On top of a stacker's hydraulic ram sits a head that carries a chain sprocket between two upright steel plates. This piece joins the plates to the ram. Heights count from the ram's shoulder.

- Ram: the shoulder's flat is 25 mm across. Above it is a 15.9 mm spigot, 23 mm long, with a 6.6 mm cross hole 12 mm up.
- Plates: 5 mm mild steel, one on each side, their inner faces 30 mm apart to clear the sprocket's hub. An M6 bolt goes through plates and ram at the cross hole, parallel to the sprocket's pin.
- The sprocket's rim passes 27 mm above the shoulder.
- The chain runs down at both sides, 38 mm from the ram's axis.
- Load: 11.3 kN down in lifting, 12.9 kN at most.
- The head must come off the ram for service.
- Indoor use. 2,000 a year.

The load comes down through two plates and has to end on a ring-shaped shoulder between them. A solid block does that directly. It is 30 mm square, so the plates lie flat on two of its sides and are welded there at the right distance for the sprocket's hub.

The height is 24 mm. That covers the 23 mm spigot, so the block sits on the shoulder and the spigot's end carries nothing. It also leaves 3 mm under the sprocket's rim. The chain passes 23 mm clear of the block.

A 16 mm bore slips over the spigot. The contact with the shoulder is a ring of about 287 mm², so the pressure is 12,900 / 287 = 45 MPa, which mild steel S235 bears easily.

A 6.6 mm hole crosses the block at mid-height for the bolt. The bolt keeps the head from lifting or turning and carries none of the load. I saw the block from square bar, drill it, weld the head and zinc plate it as one piece.

The part in CadQuery (millimetres):

```python
"""Head socket. The origin is the block's middle, 12 mm above the ram's shoulder."""

import cadquery as cq

CLEAR = {6: 6.6, 8: 9, 10: 11, 12: 12.5}  # holes for bolts
SOCKET_W = 30
SOCKET_H = 24
RAM_SPIGOT = 16

socket = (
    cq.Workplane("XY")
    .box(SOCKET_W, SOCKET_W, SOCKET_H)
    .faces(">Z")
    .workplane(centerOption="CenterOfMass")
    .hole(RAM_SPIGOT)
    .faces(">Y")
    .workplane(centerOption="CenterOfMass")
    .hole(CLEAR[6])
)

result = socket
```
